Loose signal leads lie around the resolver at the back of a servo motor, and a nut turns there at up to 5,000 rpm. This part keeps them apart. Heights count from the floor of the rear shield. A round pad, 53.6 mm across at its foot, stands 0.8 high. On it are the resolver, 33 across and up to 9, and three clamp screws at radius 21.5, up to 4.8. The nut is 13 mm across flats, from 9 to 15.8, and the shaft's tip reaches 17.

The resolver's six leads come out at height 6.5, at 180°, and swing with it when it is set, 12° either way. M3 threads in the floor stand at radius 33, at 90°, 210° and 330°. The cover's ceiling is at 21 over the middle. It may get to 125 °C there, and 6,000 are needed a year.

Nothing loads this part but a few leads, so it can be a thin moulded cap; glass-filled, flame-retardant PA6 keeps its shape in the heat. Walls are 1.5 mm.

A skirt of 27 mm inner radius drops over the pad with about 0.2 mm of play and clears the clamp screws. Above 8.5 mm the cap narrows in a cone to 14 mm radius, which leaves room beside it for the leads. It is 19.5 high: inside, 1 mm stays over the shaft's tip, and outside, 1.5 mm under the cover.

The lead slot is 17 mm wide and open at the rim. The cap can then be put on after the leads are joined to the resolver, and the mould needs no side core. The resolver is set with the cap off, since its clamp screws lie underneath; the width then takes the leads wherever they have swung to. The slot ends at 8.5 mm, with the cone left whole above it. Cut through the full height, it would open the cone up to about 16 mm, and a slack lead could get in there and reach the nut. The leads at 6.5 pass under the slot's end, and the mould's core forms the slot from below, with its sides drafted to narrow upward. Three tabs with 3.4 mm holes take the screws, outside the skirt where a driver reaches them.

The part in CadQuery (millimetres):

```python
"""Resolver guard."""

import math
import cadquery as cq

DRAFT = 1.5
CLEARANCE_HOLES = {2.5: 2.7, 3: 3.4, 4: 4.5}
RESOLVER_LEAD_TURN = 180
INNER_SCREW = 3
GUARD_OUT, GUARD_ANGLES, GUARD_TAB_W = 33, (90, 210, 330), 8
GUARD_R, GUARD_SKIRT, GUARD_TOP_R, GUARD_H, GUARD_WALL, GUARD_SLOT, GUARD_SLOT_FROM = 28.5, 8.5, 14, 19.5, 1.5, 17, 19  # the slot lets the resolver be set 12 degrees either way


def slope(length, angle):
    return length * math.tan(math.radians(angle))


def turned(corners, radius):
    """The outline through (r, z) points, its outer upper corners rounded, turned about Z."""
    outline = cq.Sketch().polygon([*corners, corners[0]]).vertices("not (<X or <Y)").fillet(radius)
    return cq.Workplane("XZ").placeSketch(outline).revolve(360, (0, 0, 0), (0, 1, 0))


GUARD_SKIRT_R = GUARD_R - slope(GUARD_SKIRT, DRAFT)


def guard_room():
    wall = GUARD_WALL
    return turned([(0, 0), (GUARD_R - wall, 0), (GUARD_SKIRT_R - wall, GUARD_SKIRT - wall / 2), (GUARD_TOP_R - wall / 3, GUARD_H - wall), (0, GUARD_H - wall)], 3 - wall)


tabs = (
    cq.Workplane("XY")
    .polarArray(GUARD_OUT - GUARD_TAB_W / 2, GUARD_ANGLES[0], 360, len(GUARD_ANGLES))
    .slot2D(2 * GUARD_TAB_W, GUARD_TAB_W)
    .extrude(GUARD_WALL, taper=DRAFT)
)
shell = turned([(0, 0), (GUARD_R, 0), (GUARD_SKIRT_R, GUARD_SKIRT), (GUARD_TOP_R, GUARD_H), (0, GUARD_H)], 3)

# the slot for the resolver's leads; it ends under the cone, which keeps slack leads off the nut
lead_slot = (
    cq.Workplane("XY")
    .transformed(rotate=(0, 0, RESOLVER_LEAD_TURN))
    .center(GUARD_R, 0)
    .placeSketch(cq.Sketch().rect(2 * (GUARD_R - GUARD_SLOT_FROM), GUARD_SLOT).vertices().fillet(3))
    .extrude(GUARD_SKIRT, taper=DRAFT)
)

screw_holes = (
    cq.Workplane("XY")
    .polarArray(GUARD_OUT, GUARD_ANGLES[0], 360, len(GUARD_ANGLES))
    .circle(CLEARANCE_HOLES[INNER_SCREW] / 2)
    .extrude(GUARD_WALL, both=True)
)

guard = tabs.union(shell).cut(guard_room()).cut(lead_slot).cut(screw_holes)

result = guard
```
